A laser cutter's bed has hollow side walls that carry its gantry, up to 1.4 kN a side, and serve as fume ducts over their front 3234 mm; this is the outer plate of one, made 120 times a year. With the wall's front end and the plate's foot as datum, a top plate lies 536 mm up as far as 4290 mm back, and a lower cap 464 mm up from there to the end at 4716 mm. Inside the tail a chain idler is set by hand: its axis is 4645.4 mm back and 433.5 mm up, its 40 x 60 mm nut block shifts 15 mm each way, the jack screw's head reaches up to 121 mm ahead of the axis, and a 6 mm lead that rises close in front has to be held clear of it.

Two things are asked: a tight, stiff side for the duct, and a way in for a hand at the tail. I use 12 mm S235, laser-cut to the stepped outline and welded in. Ahead of the duct's end the plate has no opening at all.

The hand hole is 180 mm long, from 40 mm behind the idler's axis to 140 mm ahead. The nut block at the end of its travel reaches 35 mm behind and the screw's head 121 mm ahead, so both stay in reach at every setting. The hole is cut as a notch, 140.5 mm deep from the top edge, and the cap closes it above. Its lower corners have a 20 mm radius.

The lead is tied to the front edge of this notch. A drilled 7 mm hole leaves a land of 6.5 mm, and the cable tie goes round that, so no bracket is needed.

The part in build123d (millimetres):

```python
"""Near outer wall.

x points to the front and z up; the wall's front end lies at x = -20, the plate's foot at z = 204.
"""

from build123d import *

REAR_X = (-4750, -4310)
PLATE = 12
BED_X = (-4736, -20)
STEP_X = REAR_X[1]  # behind it the walls are low
WALL_Y, WALL_Z, TAIL_Z = (915, 1100), (204, 740), 668
BOX_Y = (WALL_Y[0] + PLATE, WALL_Y[1] - PLATE)
BAR_X = (-50, BED_X[1])
PITCH = 19.05
CHAIN_SPAN = 238.5  # pitches between the sprockets
WORM_H = 72
SHAFT_X = BAR_X[0] - WORM_H
SHAFT_Z = 637.5
IDLER_X = SHAFT_X - CHAIN_SPAN * PITCH
TIE_HOLE = 7
X, Y, Z = Vector(1, 0, 0), Vector(0, 1, 0), Vector(0, 0, 1)
ADD, CUT = Mode.ADD, Mode.SUBTRACT


def frame(origin, z_dir, x_dir=None):
    return Location(Plane(origin=origin, x_dir=x_dir, z_dir=z_dir))


def within(outer, inner):
    return [a * b for a in outer for b in inner]


TAIL_TIE = frame((IDLER_X + 143, BOX_Y[1], SHAFT_Z - 80), -Y, -Z)  # at the hand hole to the take-up


def rod(places, d, span, mode=ADD):
    with Locations(*within(places, [Pos(0, 0, sum(span) / 2)])):
        Cylinder(d / 2, abs(span[1] - span[0]), mode=mode)


def drill(places, d, depth):
    rod(places, d, (-depth, 0), CUT)


def plane_at(axis, at):
    """The sketch plane across an axis; its coordinates are (y, z), (x, z) or (x, y)."""
    return Plane.YZ.offset(at) if axis == X else Plane.XZ.offset(-at) if axis == Y else Plane.XY.offset(at)


def prism(axis, points, span, mode=ADD):
    """An outline extruded along an axis; a third number rounds that corner."""
    turn = sum(a[0] * b[1] - a[1] * b[0] for a, b in zip(points, [*points[1:], points[0]]))
    with BuildSketch(plane_at(axis, span[0])) as outline:
        Polygon(*[p[:2] for p in (points if turn > 0 else points[::-1])], align=None)
        for u, v, radius in (p for p in points if len(p) == 3):
            fillet(outline.vertices().sort_by_distance((u, v, 0))[0], radius)
    extrude(outline.sketch, amount=span[1] - span[0], dir=axis, mode=mode)


def oblong(us, vs, *radius):
    return [(us[0], vs[0], *radius), (us[1], vs[0], *radius), (us[1], vs[1], *radius), (us[0], vs[1], *radius)]


def tie_holes(places, t):
    drill(within(places, [Pos(0, TIE_HOLE, 0)]), TIE_HOLE, t)


def wall_plate(ys):
    prism(Y, [(BED_X[0], WALL_Z[0]), (BED_X[1], WALL_Z[0]), (BED_X[1], WALL_Z[1]), (STEP_X, WALL_Z[1]), (STEP_X, TAIL_Z), (BED_X[0], TAIL_Z)], ys)


with BuildPart() as wall:
    wall_plate((BOX_Y[1], WALL_Y[1]))
    prism(Y, oblong((IDLER_X - 40, IDLER_X + 140), (SHAFT_Z - 110, WALL_Z[1]), 20), WALL_Y, CUT)  # hand hole to the chain's take-up
    tie_holes([TAIL_TIE], PLATE)

result = wall.part
```
